Design the door over a drone's battery bay, opened in the field with gloves and proof against water jets; 60 a year. The openings in the flat tail lie within 214 x 88 mm, and everything is measured from the middle of that field. Three hooks, 24 mm wide at 0 and ±84 mm, catch the door's lower edge 49.8 mm down and leave 4 mm between themselves and the tail. M4 threads sit 53 mm up, at 0 and ±104 mm. They take captive thumb screws 16 mm long, with 6 mm of thread below a 3 mm shank and a 6.4 mm retaining washer. The seal is 3 mm foam, to be squeezed to 2 mm. A hood overhead begins 64 mm up, and the tail is 246 mm wide.

The hooks leave 4 mm and the squeezed foam takes 2 mm, so the sheet is 2 mm thick. At 232 x 110 mm it overlaps the openings all round. It sits 5.5 mm high of centre, which gives the screws a broad upper border and the hooks a narrow lower one.

A flat 2 mm nylon sheet would bow between its fixings and let the foam go slack, so the middle rises to 9 mm in a hollow, sloped field. Round each screw stands a 9.6 mm tower. Its foot projects 2 mm inward and meets the tail, which sets the foam's squeeze however hard the screw is turned. Inside, a 7 mm bore 7.5 mm deep swallows the 6 mm thread and its washer when the screw is drawn back, so nothing sticks out while the door is hooked in.

Towers, field and border come out of the powder printer as one PA12 piece, without a mould.

The model, in CadQuery:

```python
"""Hatch. Its inner face lies on z = 0"""

import cadquery as cq

CLEAR = {2.5: 2.9, 3: 3.4, 4: 4.5}
GASKET_GAP = 2
HATCH_OPENING = (214, 88)
HATCH_SIZE = (232, 110)
HATCH_RISE = 5.5
HATCH_T = 2
HATCH_SCREWS = [(x, 53) for x in (-104, 0, 104)]
TOWER_OUTSIDE = (9.6, 8)
TOWER_INSIDE = (7, 5.5)


def rods(d, places, start, end):
    """Cylinders along z; places are x, y."""
    return cq.Workplane("XY").workplane(offset=start).pushPoints(places).circle(d / 2).extrude(end - start)


def rounded(size, corner, z=0):
    sketch = cq.Sketch().rect(*size).vertices().fillet(corner).reset()
    return sketch.moved(cq.Location(cq.Vector(0, 0, z)))


plate = (
    cq.Workplane("XY", origin=(0, HATCH_RISE, 0))
    .box(*HATCH_SIZE, HATCH_T, centered=(True, True, False))
    .edges("|Z")
    .fillet(5)
)
dome = (
    cq.Workplane("XY")
    .placeSketch(
        rounded([s - 6 for s in HATCH_OPENING], 6, HATCH_T),
        rounded([s - 34 for s in HATCH_OPENING], 2, HATCH_T + 7),
    )
    .loft()
)
hollow = (
    cq.Workplane("XY")
    .placeSketch(
        rounded([s - 12 for s in HATCH_OPENING], 6),
        rounded([s - 37 for s in HATCH_OPENING], 2, 7),
    )
    .loft()
)

result = (
    plate.union(dome)
    .cut(hollow)
    .union(rods(TOWER_OUTSIDE[0], HATCH_SCREWS, -GASKET_GAP, TOWER_OUTSIDE[1]))
    .cut(rods(TOWER_INSIDE[0], HATCH_SCREWS, -GASKET_GAP, TOWER_INSIDE[1]))
    .cut(rods(CLEAR[4], HATCH_SCREWS, 0, TOWER_OUTSIDE[1]))
)
```
